A sheet-metal hood covers the electronics on top of a control column. The column is bolted to the foot of a mast, and this part closes the hood's rear, in the joint between them. Heights are from the hood's lower edge, x from the middle.

- Hood: 230 wide, 185 high, upper corners cut by 68, wall 2.
- Foam seals the hood to this part: a self-adhesive strip, 6 deep and 4 wide, is glued on here just inside the hood's edge, where the hood's wall squeezes it by 1 mm, and reaches in to x = 110; below it, a foam pad 6 thick on the hood's floor presses on this part.
- Four M8 bolts join column and mast through this part, at x = ±56, heights 28 and 98.
- Mast behind: 150 wide. Column in front: 160 wide.
- One cable enters from behind through an M20 gland, 24 across flats outside, with a nut 26 across flats inside.
- Operators push on the column all day; the joint must not work loose.
- Splashes must stay out.
- Make 20 a year.

Since this plate is squeezed between column and mast, it must not creep or crush: anything soft would cost the bolts their tension. Stainless 304 sheet, 2 mm thick and laser-cut, stays flat, needs no paint in the joint, and moves the column only 2 mm outward.

Its outline is the hood's own, with the upper corners rounded to 4 mm, so the hood's edge meets it all round. Metal on metal would let splashes by; the foam strip inside that edge and the pad on the floor keep them out. Four 9 mm holes pass the M8 bolts.

The cable's place took some care. The mast covers the plate to x = 75 and the column to 80, while the hood's wall begins at 113. The gland's nut is 30 mm over its corners, so only a narrow strip is left. A 20.5 mm hole at x = 96, 60 up, puts the nut between column and wall and keeps the gland clear of the mast. The nut must end with a flat toward the wall: it then reaches x = 109 and clears the foam strip by 1 mm, while a corner would reach 111 and bite into it.

CAD program (FreeCAD, mm):

```python
"""Hood back. Lies between column and mast, and shuts the hood behind.
Drawn lying flat: y is the height from the hood's lower edge, and z runs from mast to column.
The heights among the sizes below count from a level 2350 above that edge."""

import FreeCAD as App
import Part
from FreeCAD import Vector

CLEAR = {3: 3.4, 4: 4.5, 5: 5.5, 6: 6.6, 8: 9, 10: 11, 12: 13.5, 16: 17.5}
COLUMN_SCREWS = [(x, z) for x in (-56, 56) for z in (-2252, -2322)]
HOOD_W = 230
HOOD_TOP = -2165
HOOD_BOTTOM = -2350
HOOD_CORNER = 68
HOOD_T = 2
HOOD_GLAND = (96, -2290)


def mirrored(half):
    """A whole outline from its right half."""
    return [*half, *[(-p[0], *p[1:]) for p in reversed(half) if p[0]]]


def holes(d, spots, depth):
    return [Part.makeCylinder(d / 2, depth, Vector(x, y, 0)) for x, y in spots]


GLAND_HOLE = 20.5
HOOD_H = HOOD_TOP - HOOD_BOTTOM


def hood_outline():
    side, top, cut = HOOD_W / 2, HOOD_H, HOOD_CORNER
    return mirrored([(side, 0), (side, top - cut), (side - cut, top)])


corners = [Vector(x, y, 0) for x, y in hood_outline()]
part = Part.Face(Part.makePolygon(corners + corners[:1])).extrude(Vector(0, 0, HOOD_T))

# Upright edges, except those at the lower edge of the hood
upright = [e for e in part.Edges if e.BoundBox.ZLength > HOOD_T / 2 and e.CenterOfMass.y > 1]
part = part.makeFillet(2 * HOOD_T, upright)

part = part.cut(
    holes(CLEAR[8], [(x, z - HOOD_BOTTOM) for x, z in COLUMN_SCREWS], HOOD_T)
    + holes(GLAND_HOLE, [(HOOD_GLAND[0], HOOD_GLAND[1] - HOOD_BOTTOM)], HOOD_T)
)

result = part
Part.show(result)
```
